The thin stainless worktop of a laboratory bench needs support from below. Four identical rails, spread from front to back, run across the cabinet under it; design that rail.

Measure from the left end. The rail spans 800 mm between the inner faces of two side members, which are 30 mm square steel tubes with 1.5 mm walls. The worktop lies on its top face, level with the tops of those members. A plastic sleeve of 12 mm outside diameter, which protects switch leads, runs from front to back through all four rails. Its centre is at 775 mm, 15 mm below the top face. The sleeve is pushed in from the front after the frame has been painted.

A user may lean on the worktop with 300 N on a palm-sized area, at worst over the middle of a single rail. Spilt water and 70% ethanol may reach the rail. The yearly need is 4,000.

I treat the rail as a beam 800 mm long with 300 N at its middle. In 30 x 1.5 mm square steel tube the stress is 300 x 800 / 4 / 1,548 = 39 MPa, against a yield of 235. It sags 300 x 800³ / (48 x 210,000 x 23,200) = 0.7 mm, so the worktop stays practically flat.

The same tube as the side members also brings top and bottom faces level. The ends are sawn square, butt against those members and are welded. Powder coat covers the steel.

For the sleeve there is a 13 mm hole in the front and rear walls, 25 mm from the right end. With 0.08 mm of paint all round, 13 - 0.16 - 12 = 0.84 mm of play is left. A 12.2 mm hole would leave only 0.04 mm. That is too little: the sleeve must pass eight such holes, in four rails that welding leaves some tenths of a millimetre out of line. Sealant then closes the gap around the sleeve against spills, as the tube is bare inside. At mid-height the holes take almost nothing from the bending strength, and so near the end the moment is only 150 x 25 = 3,750 N mm. Until the sleeve goes in, they also vent the tube, whose ends are closed by the welds.

The part in CadQuery (millimetres):

```python
"""Cross rail."""

import cadquery as cq

TUBE, WALL, TUBE_R = 30, 1.5, 1.5  # square tube
WIDTH = 860
INNER = WIDTH - 2 * TUBE
X_IN = INNER / 2
CONDUIT_D = 12
X_CONDUIT = 375

piece = (
    cq.Workplane("YZ")
    .rect(TUBE, TUBE)
    .extrude(INNER)
    .edges("|X")
    .fillet(TUBE_R)
)
bore = cq.Workplane("YZ").rect(TUBE - 2 * WALL, TUBE - 2 * WALL).extrude(INNER)
conduit = (
    cq.Workplane("XZ", origin=(X_IN + X_CONDUIT, 0, 0))
    .circle((CONDUIT_D + 1) / 2)  # room for paint, and for rails out of line
    .extrude(TUBE, both=True)
)

result = piece.cut(bore).cut(conduit)
```
